Background: the front of a round 4 kg robot vacuum is a sprung shield that reports knocks at 0.3 m/s. This part is its main band. Datum: the robot's centre on the floor, front toward -y.

- Cover 97° to each side of straight ahead, between heights 18.8 and 54 mm, within radius 175.
- Above: a clear PC band, outer radius 172, with an inner step of radius 170.85, 2.1 high.
- Below: a trim strip held by eight 2.2 mm thread-forming screws at radius 166.7, at ±10, ±31, ±56.7 and ±86°. They reach height 25.4.
- Two coil springs, 5.1 mm inside, push forward from (±78, -146), height 26.
- Switch levers have their tips at (±45.5, -153.8), heights 24 to 28.
- It moves 3.5 mm back and 2.6 mm aside. Stops at x = ±52 to ±62 then meet its inner face on radius 169.4.
- 100,000 a year.

A knock brings at most 0.5 x 4 x 0.3² = 0.18 J, again and again, so the band is moulded in tough PC-ABS. It is 2.9 mm thick, from radius 169.4 to 172.3, and spans 195°. The stops meet its inner face directly, so a hard knock passes through the wall and not through the springs.

The mould parts at height 26, through the middle of the two spring pegs. Pegs that point backward then need no slides, and the band has 0.6° of draft both ways. The pegs are 3.6 mm thick, loose in the 5.1 mm springs.

Each switch has a pusher with a flat face 6.6 mm wide, so the lever's tip stays on it when the band shifts 2.6 mm to either side. Eight bosses of 4.4 mm, twice the screws' diameter, take the strip's screws, each tied to the wall by a web. The webs are 1.8 mm thick, about 60% of the 2.9 mm wall; at 3.6 mm they would be thicker than the wall and leave eight sink marks on the band's outer face. Beside so thin a web, a boss of 5.4 mm would thin the mould's steel between boss and wall to 0.15 mm at its edge; with 4.4 mm it is 0.7 mm thick there. The ribs that carry the two pushers are 1.8 mm thick too, as 2.4 mm, 83% of the wall, would leave two fainter marks. A tongue 2 mm high along the top edge locates the clear band, which is welded on.

The part in FreeCAD (millimetres):

```python
"""Bumper."""

import math
import FreeCAD as App
import Part
from FreeCAD import Vector

DEEP_DRAFT = 0.6
THIN = 1.8  # webs and ribs, about 60% of the band's wall, against sink marks
PILOT = {2.2: 1.8, 2.6: 2.1, 2.9: 2.3}  # thread-forming screws
BUMPER_R = 172.3
BUMPER_IN_R = 169.4
BUMPER_HALF = 97.5
BUMPER_MID = 26
BUMPER_SEAM = 54
BUMPER_SWAY = 2.6
STRIP_TOP = 18.8
STRIP_SCREW_R, STRIP_SCREW_ANGLES = 166.7, (10, 31, 56.7, 86)
BUMPER_SPRING_X = 78
BUMPER_SPRING_Y = -146
PUSHER_X = 46
PUSHER_Y = -154

Z = Vector(0, 0, 1)


def step(start, length, angle):
    return start[0] + length * math.cos(math.radians(angle)), start[1] + length * math.sin(math.radians(angle))


def ahead(radius, angle):
    """A point at an angle from straight ahead, toward the robot's left."""
    return step((0, 0), radius, angle - 90)


def both(*points):
    return [(side * x, y) for x, y in points for side in (1, -1)]


def narrowing(start, end, angle=DEEP_DRAFT):
    """How far a drafted wall leans in between two levels."""
    return abs(end - start) * math.tan(math.radians(angle))


def polygon(points):
    return Part.makePolygon(points + points[:1])


def loft(base, start, top, end):
    """A solid between two polygons with parallel sides, each at its level."""
    return Part.makeLoft([polygon([Vector(x, y, start) for x, y in base]),
                          polygon([Vector(x, y, end) for x, y in top])], True, True)


def ring(corners, start, sweep):
    """A (radius, z) profile turned about the robot's centre from an angle from straight ahead."""
    profile = Part.Face(polygon([Vector(*ahead(r, start), z) for r, z in corners]))
    return profile.revolve(Vector(0, 0, 0), Z, sweep)


def rect(u0, u1, v0, v1, grow=0):
    return [(u0 - grow, v0 - grow), (u1 + grow, v0 - grow), (u1 + grow, v1 + grow), (u0 - grow, v1 + grow)]


def box(u0, u1, v0, v1, z0, z1):
    return Part.makeBox(u1 - u0, v1 - v0, z1 - z0, Vector(u0, v0, z0))


def gap(grow):
    """The open wedge behind the band, with its two sides moved into the band."""
    slope = math.radians(BUMPER_HALF - 90)
    tip = -grow / math.cos(slope)
    side = tip + 260 * math.tan(slope)
    return [(0, tip), (260, side), (260, 260), (-260, 260), (-260, side)]


def band(end):
    """The band's wall from its middle to one edge, narrowing by its draft."""
    lean = narrowing(BUMPER_MID, end)
    wall = ring([(BUMPER_IN_R, BUMPER_MID), (BUMPER_R, BUMPER_MID), (BUMPER_R - lean, end), (BUMPER_IN_R + lean, end)], 180, 360)
    return wall.cut(loft(gap(0), BUMPER_MID, gap(lean), end))


STRIP_SCREWS = both(*[ahead(STRIP_SCREW_R, angle) for angle in STRIP_SCREW_ANGLES])

parts = [band(BUMPER_SEAM), band(STRIP_TOP)]

lean = narrowing(BUMPER_MID, STRIP_TOP)
for x, y in STRIP_SCREWS:  # clear of the wall, for the mould's steel
    parts.append(Part.makeCone(2.2 - lean, 2.2, BUMPER_MID - STRIP_TOP, Vector(x, y, STRIP_TOP)))

web_size = (-THIN / 2, THIN / 2, -BUMPER_IN_R - 1, -STRIP_SCREW_R)
web = loft(rect(*web_size, grow=-lean), STRIP_TOP, rect(*web_size), BUMPER_MID)
for angle in STRIP_SCREW_ANGLES:
    for side in (1, -1):
        parts.append(web.rotated(Vector(0, 0, 0), Z, side * angle))

lip_in, lip_out = BUMPER_IN_R + 0.35, BUMPER_IN_R + 1.4
parts.append(ring([(lip_in, BUMPER_SEAM), (lip_out, BUMPER_SEAM), (lip_out, BUMPER_SEAM + 2), (lip_in, BUMPER_SEAM + 2)],
                  1 - BUMPER_HALF, 2 * (BUMPER_HALF - 1)))

# spring seats and switch pushers
low, high = BUMPER_MID - 3, BUMPER_MID + 3
inside = Part.makeCylinder(BUMPER_IN_R + 1, high - low, Vector(0, 0, low))
seat = box(BUMPER_SPRING_X - 0.9, BUMPER_SPRING_X + 0.9, -160, BUMPER_SPRING_Y, low, high)
pusher = box(PUSHER_X - THIN / 2, PUSHER_X + THIN / 2, -170, PUSHER_Y, low, high).fuse(
    box(PUSHER_X - 4, PUSHER_X + BUMPER_SWAY, PUSHER_Y - THIN, PUSHER_Y, low, high))
for rib in (seat, pusher):
    rib = rib.common(inside)
    parts += rib.Solids + rib.mirror(Vector(0, 0, 0), Vector(1, 0, 0)).Solids

parts.append(box(-3, 3, -BUMPER_IN_R - 1, -BUMPER_IN_R + 5, BUMPER_MID, BUMPER_MID + 2))

for x in (BUMPER_SPRING_X, -BUMPER_SPRING_X):
    parts.append(Part.makeCone(1.8, 1.8 - narrowing(0, 5, 3), 5, Vector(x, BUMPER_SPRING_Y - 1, BUMPER_MID), Vector(0, 1, 0)))

bumper = parts[0].multiFuse(parts[1:]).removeSplitter()

# deep holes with draft, of the pilot's size 4 in from their mouths
pilot_r = (PILOT[2.2] + 0.08) / 2
depth = BUMPER_MID + 1 - STRIP_TOP
holes = [Part.makeCone(pilot_r, pilot_r - narrowing(0, depth), depth, Vector(x, y, STRIP_TOP)) for x, y in STRIP_SCREWS]
bumper = bumper.cut(Part.makeCompound(holes)).removeSplitter()

result = bumper
Part.show(result)
```
